A ring-shaped driver board at the back of a hollow joint motor needs closing in and holding down. Heights in mm are from the board's top, angles about the axis.
- Frame plate at 5.0, resting on four fixed posts, 5 wide with round inner ends, on Ø43.9 from 0°.
- Four M2×6 screws, heads Ø3.8×1.3, on Ø45 from 45°; their threads start at −1 and need at least 2 of engagement.
- Side-entry signal sockets, 2.95 high, fronts 22.8 from the axis: 6 wide at 22.5° and 67.5°, 5 wide at 112.5°, 157.5° and 337.5°.
- Power socket at 202.5°: 10 wide, 6 deep, 4.8 high, front at 22.9.
- An 11 mm cable bundle passes the board's Ø14.8 hole without touching it. A turning shaft, bore Ø14.6, ends at −1.4.
- Warm air leaves over the power stage around 270°, 15 out; a status lamp shows at x 10, y −10.
- Stay within Ø55. Yearly need: 1,500.

The posts carry the frame, so this cover only shields and clamps the board and can be thin. It is aluminium 6061-T6, turned for the round faces, milled out from inside and anodised. Roof and rim are 0.8 mm thick.

The outer face is at 4.8, which leaves 0.2 under the frame. The power socket is just as tall, so its window is cut through the roof as well as the rim. Signal windows are 1.0 or 1.2 wider than their sockets.

Screw heads sit at 2.7 in recesses open to the rim. An M2×6 then enters its thread by 2.3. Solid bosses under the seats press on the board. Notches 0.1 larger in radius than the posts locate the cover.

A collar with a 12.5 mm bore reaches 1.0 down through the board, 0.3 clear of it and 0.4 short of the turning shaft, so cables touch neither board edge nor parts. Eight slots, 1.2 wide, vent the power stage, and a D-shaped opening shows the lamp. Both work only if the frame is open above them, from x −9 to 12 and y −5 to −18: a plain plate, 0.2 away, would choke the slots and hide the lamp.

The part in build123d (millimetres):

```python
"""Rear cover. The board's top is at z = 19.0 (SEAM_Z), and z rises toward the frame."""

import math
from build123d import *

OUTER_R = 24.5
SEAM_Z = 19.0
COVER_END_Z = 23.8  # the posts stand proud, so that the frame bears on them alone
CHAMFER = 0.5
LEAD_IN = 0.3
EDGE = 0.1
CORNER_R = 1.6  # inside corners of the milled pockets
MOUNTS = 4
QUARTERS = [360 / MOUNTS * k for k in range(MOUNTS)]
POST_CIRCLE_R = 43.9 / 2
POST_R = 2.5
SHAFT_END_Z = 17.6
RECESS_R = 23.7
PEG_ANGLES, PEG_CIRCLE_R = (22.5, 157.5), 20.8  # two pegs locate the driver board, by a hole and a slot
SCREW_CLEAR_D = 2.2
SCREW_CIRCLE_R, SCREW_ANGLE, SCREW_SEAT_Z = 22.5, 45, 21.7
SCREW_ANGLES = [SCREW_ANGLE + angle for angle in QUARTERS]
SCREW_RECESS_R, RECESS_BLEND_R = 2.0, 0.6
CLAMP_R = 2.9  # the bosses of base and cover, between which each screw clamps the board
CEILING_Z = 23.0
NOTCH_R = POST_R + 0.1
PASSAGE_R = 12.5 / 2
COLLAR_R, COLLAR_Z = 7.1, SHAFT_END_Z + 0.4  # keeps the user's cables off the board
VENT_W, VENT_PITCH, VENT_X = 1.2, 2.2, -7.7
VENTS = [(-13.0, -14.7), (-9.3, -15.5), (-6.9, -15.5), (-7.4, -15.5), (-7.4, -17.4), (-6.9, -16.4), (-5.5, -15.1), (-6.8, -14.6)]  # y of each slot's ends
LAMP_VENT_X, LAMP_VENT_Y, LAMP_VENT_R = 9.3, -10.0, 1.85
WINDOW_CORNER_R = 0.8
SIGNAL_WINDOW_X, SIGNAL_WINDOW_W = 22.5, {3: 6.0, 4: 7.2}
POWER_WINDOW_X, POWER_WINDOW_W = 16.3, 10.4  # its round corners clear the socket's square ones
SIGNAL_PORTS = {"second encoder": (22.5, 4), "service": (67.5, 4), "PWM": (112.5, 3), "CAN": (157.5, 3), "RS485": (337.5, 3)}
POWER_ANGLE = 202.5
WINDOWS = [(angle, SIGNAL_WINDOW_X, SIGNAL_WINDOW_W[ways]) for angle, ways in SIGNAL_PORTS.values()] + [(POWER_ANGLE, POWER_WINDOW_X, POWER_WINDOW_W)]
OUTWARD = (Align.MIN, Align.CENTER)


def level(z):
    return Plane.XY.offset(z)


def around(angle, x, z):
    return Rot(0, 0, angle) * Pos(x, 0, z)


def section(points):
    """The half section of a round piece, from (radius, z) corners."""
    with BuildSketch(Plane.XZ) as half:
        with BuildLine():
            Polyline(*points, close=True)
        make_face()
    return half.sketch


def rim_slots(circle_r, r, angles=QUARTERS):
    """Round-ended slots that run out through the rim."""
    with BuildSketch() as slots:
        with Locations(*[around(angle, circle_r, 0) for angle in angles]):
            Circle(r)
            Rectangle(2 * r, 2 * r, align=OUTWARD)
    return slots.sketch


def on_circle(sketch, r):
    return [v for v in sketch.vertices() if math.isclose(math.hypot(v.X, v.Y), r, abs_tol=1e-4)]


def lobed(r, boss_r=None, post_r=None, peg_boss_r=None):
    """A disc that gives way to the screw bosses, the posts and the pegs' bosses, with milled corners."""
    with BuildSketch() as disc:
        with Locations(Rot(0, 0, SCREW_ANGLE if boss_r else 0)):
            Circle(r)
        if boss_r:
            with PolarLocations(SCREW_CIRCLE_R, MOUNTS, SCREW_ANGLE):
                Circle(boss_r, mode=Mode.SUBTRACT)
        if post_r:
            with PolarLocations(POST_CIRCLE_R, MOUNTS):
                Circle(post_r, mode=Mode.SUBTRACT)
        if peg_boss_r:
            add(rim_slots(PEG_CIRCLE_R, peg_boss_r, PEG_ANGLES), mode=Mode.SUBTRACT)
        fillet(on_circle(disc, r), CORNER_R)
    return disc.sketch


def window(x, width, corner=WINDOW_CORNER_R):
    """A port's opening along +x, from its bottom out through the rim."""
    with BuildSketch() as opening:
        with Locations((x, 0)):
            RectangleRounded(OUTER_R + 2 - x, width, corner, align=OUTWARD)
    return opening.sketch


def vent_slots():
    with BuildSketch() as slots:
        for k, (top, bottom) in enumerate(VENTS):
            with Locations((VENT_X + k * VENT_PITCH, (top + bottom) / 2)):
                SlotOverall(top - bottom, VENT_W, rotation=90)
    return slots.sketch


def lamp_vent():
    """The D-shaped vent over the status lamp."""
    with BuildSketch() as vent:
        with BuildLine():
            ends = (LAMP_VENT_X, LAMP_VENT_Y - LAMP_VENT_R), (LAMP_VENT_X, LAMP_VENT_Y + LAMP_VENT_R)
            ThreePointArc(ends[0], (LAMP_VENT_X + LAMP_VENT_R, LAMP_VENT_Y), ends[1])
            Line(ends[1], ends[0])
        make_face()
        fillet(vent.vertices().group_by(Axis.X)[0], VENT_W / 2)
    return vent.sketch


with BuildPart() as cover:
    revolve(section([
        (PASSAGE_R + LEAD_IN, COLLAR_Z), (COLLAR_R, COLLAR_Z), (COLLAR_R, SEAM_Z), (OUTER_R - EDGE, SEAM_Z), (OUTER_R, SEAM_Z + EDGE),
        (OUTER_R, SCREW_SEAT_Z), (PASSAGE_R, SCREW_SEAT_Z), (PASSAGE_R, COLLAR_Z + LEAD_IN),
    ]), Axis.Z)
    with BuildSketch(level(SCREW_SEAT_Z)) as top:  # four recesses for the screw heads, blended into the rim
        with Locations(Rot(0, 0, SCREW_ANGLE)):
            Circle(OUTER_R)
        add(rim_slots(SCREW_CIRCLE_R, SCREW_RECESS_R, SCREW_ANGLES), mode=Mode.SUBTRACT)
        fillet(on_circle(top, OUTER_R), RECESS_BLEND_R)
        Circle(PASSAGE_R, mode=Mode.SUBTRACT)
    extrude(amount=COVER_END_Z - SCREW_SEAT_Z)
    chamfer(cover.edges().group_by(Axis.Z)[-1], CHAMFER)
    with BuildSketch(level(SEAM_Z)):  # room over the board
        add(lobed(RECESS_R, CLAMP_R))
        Circle(COLLAR_R, mode=Mode.SUBTRACT)
    extrude(amount=CEILING_Z - SEAM_Z, mode=Mode.SUBTRACT)
    with BuildSketch(level(SEAM_Z)):  # notches for the posts, port windows and screw holes
        add(rim_slots(POST_CIRCLE_R, NOTCH_R))
        for angle, x, width in WINDOWS:
            add(window(x, width), rotation=angle)
        with PolarLocations(SCREW_CIRCLE_R, MOUNTS, SCREW_ANGLE):
            Circle(SCREW_CLEAR_D / 2)
    extrude(amount=COVER_END_Z - SEAM_Z, mode=Mode.SUBTRACT)
    with BuildSketch(level(CEILING_Z)):
        add(vent_slots())
        add(lamp_vent())
    extrude(amount=COVER_END_Z - CEILING_Z, mode=Mode.SUBTRACT)

result = cover.part
```
